Squeezing this lever drives a cutter's ratchet. Datum is its 5 mm hinge pin, through a lug 12.2 mm thick; "inward" is towards the other handle. A pawl pin, 6 mm at the front and 5 mm at the rear end, crosses the lever 7.7 mm behind and 4.7 mm inward, and takes up to 9 kN from a pawl centred 2.6 mm behind the lug's front face. A cover lies 2.5 mm in front of that face. An M3 screw for the return spring's guide crosses 20.8 mm behind and 3.2 mm inward. A 1.6 mm lock wire must catch 21 mm behind and 12.6 mm inward. The hand gives 400 N at 140 mm, on a soft sleeve that starts 46 mm behind and must stay on. 8,000 a year, greased pins, damp sites.

Only 2.5 mm is free under the cover, so the ear there must be thin. A channel pressed from 2 mm C45 strip fits, with 0.2 mm to the lug and 0.3 mm to the cover. Its spine stops short of the hinge, and the two walls run on as ears.

As a stroke picks up its tooth, the pawl pushes only 6.2 mm off the hinge's axis: 400 N × 140 mm / 6.2 mm = 9 kN. The pawl lies close to the front ear, which takes about three quarters of the 9 kN. In the 6 mm hole that is 6,700 N / (6 × 2 mm) = 560 MPa of bearing pressure, and in the 5 mm hinge hole 670 MPa. Soft C45 would wear oval, so the handle is hardened to 44 HRC, and the pivot holes are ground in line through both ears.

A hooked notch in the open edges catches the lock wire. The section beside it sees about 160 MPa at 400 N. The tail tapers from 11.4 to 9.9 mm for the sleeve, and two barbs on each open edge hold it.

The model, in CadQuery:

```python
"""Moving handle.

The origin is the axis of the M3 screw's hole, midway between the walls; the hinge pin lies at (20.8, 3.2).
x runs towards the hinge, y outward to the spine, and the front ear is at -z.
HINGE, CRANK and MOVING are in the head's frame, which starts at the pivot of the toothed blade that the pawl turns.
"""

from math import cos, radians, sin
import cadquery as cq


def polar(radius, angle, centre=(0, 0)):
    return (centre[0] + radius * cos(radians(angle)), centre[1] + radius * sin(radians(angle)))


def on(place, x=0, y=0):
    """A point of a piece, in the head's frame."""
    return (place * cq.Location((x, y, 0))).toTuple()[0][:2]


BLADE_T = 7
PAWL_T = 5
SHEET = 2
PLAY = 0.1
LOOSE = 0.2
ROOM = PAWL_T + 2 * PLAY  # between fixed blade and cover
MIDDLE, WIDE = (ROOM - BLADE_T) / 2, BLADE_T + ROOM + 2 * (LOOSE + SHEET)  # of the handles
HINGE = (-52, 7.7)
PIN_D = 5
CRANK_D, CRANK_END_D = 6, 5  # the drive pawl's pin; its flush end lies 1 beyond the cover's edge
CRANK_R, CRANK_ANGLE = 9, 151  # near the line through the hinge and the toothed blade's pivot, so that the pawl turns with that blade and its teeth share the load
CRANK = polar(CRANK_R, CRANK_ANGLE, HINGE)
MOVING = cq.Location((-72.9, 10, MIDDLE), (0, 0, 1), 2.5) * cq.Location((0, 0, 0), (1, 0, 0), 180)
SPINE, SPINE_R, HOLE_PITCH, SPARE_HOLE_D = 12.2, 4, 14, 4.8
SHANK = [(30, SPINE, WIDE), (-19, SPINE, WIDE), (-23, SPINE, 11.4)]  # x, spine, width
TAIL = [SHANK[-1], (-35, 11.9, 11.3), (-60, 10.1, 11), (-85, 9.4, 10.7), (-110, 10.2, 10.4), (-135, 13, 10.1), (-152, 14.2, 9.9)]
EDGE = [(-150, 16), (-150, -0.7, 4), (-110, -6.4, 200), (-85, -7.2, 200), (-41, -6.5, 40), (-18.5, -10.7, 30),
        (-6.7, -11.2, 1), (-4.5, -5.9, 2), (1.9, -8.5, 1), (-1.1, -11.4, 0.4)]  # ends in the hooked notch
BARBS = [(-50, -6.2), (-72, -6.6)]
BARB = [(0, 0), (-6, 0), (0, -1.3, 0.4)]
EARS = [(17, -11.2, 4), (28, -2, 6), (28, 8.8, 3.5), (18.5, 8.8, 1.5), (18.5, 16)]  # under the cover
M3_CLEAR = 3.4


def round_off(wire, corners):
    for x, y, radius in (c for c in corners if len(c) == 3):
        corner = min(wire.Vertices(), key=lambda v: (v.Center() - cq.Vector(x, y, 0)).Length)
        wire = wire.fillet2D(radius, [corner])
    return wire


def outline(corners):
    wire = cq.Wire.makePolygon([cq.Vector(c[0], c[1], 0) for c in corners], close=True)
    return round_off(wire, corners)


def plate(corners):
    return cq.Workplane("XY").add(outline(corners)).toPending().extrude(WIDE, both=True)


def section(inset, x, spine, width):
    middle = spine - (36 + inset) / 2
    wire = cq.Workplane("YZ", origin=(x, middle, 0)).rect(36 - inset, width - 2 * inset).val()
    return wire.fillet2D(SPINE_R - inset, wire.Vertices())


def channel(inset):
    """The solid inside a handle's outer (0) or inner (SHEET) face."""
    shank = cq.Solid.makeLoft([section(inset, *row) for row in SHANK], True)
    tail = cq.Solid.makeLoft([section(inset, *row) for row in TAIL], False)
    return cq.Workplane(obj=shank).union(cq.Workplane(obj=tail))


MOVING_HOLES = [((0, 0), M3_CLEAR, M3_CLEAR), ((-HOLE_PITCH, 0), SPARE_HOLE_D, SPARE_HOLE_D),
                (on(MOVING.inverse, *HINGE), PIN_D, PIN_D), (on(MOVING.inverse, *CRANK), CRANK_D, CRANK_END_D)]
end = EARS
holes = MOVING_HOLES

part = plate(EDGE + end)
for x, y in BARBS:
    part = part.union(plate(BARB).translate((x, y, 0)))
part = part.intersect(channel(0)).cut(channel(SHEET))
for centre, lower_d, upper_d in holes:
    part = part.cut(cq.Workplane("XY").center(*centre).circle(lower_d / 2).extrude(-WIDE))
    part = part.cut(cq.Workplane("XY").center(*centre).circle(upper_d / 2).extrude(WIDE))

result = part
```
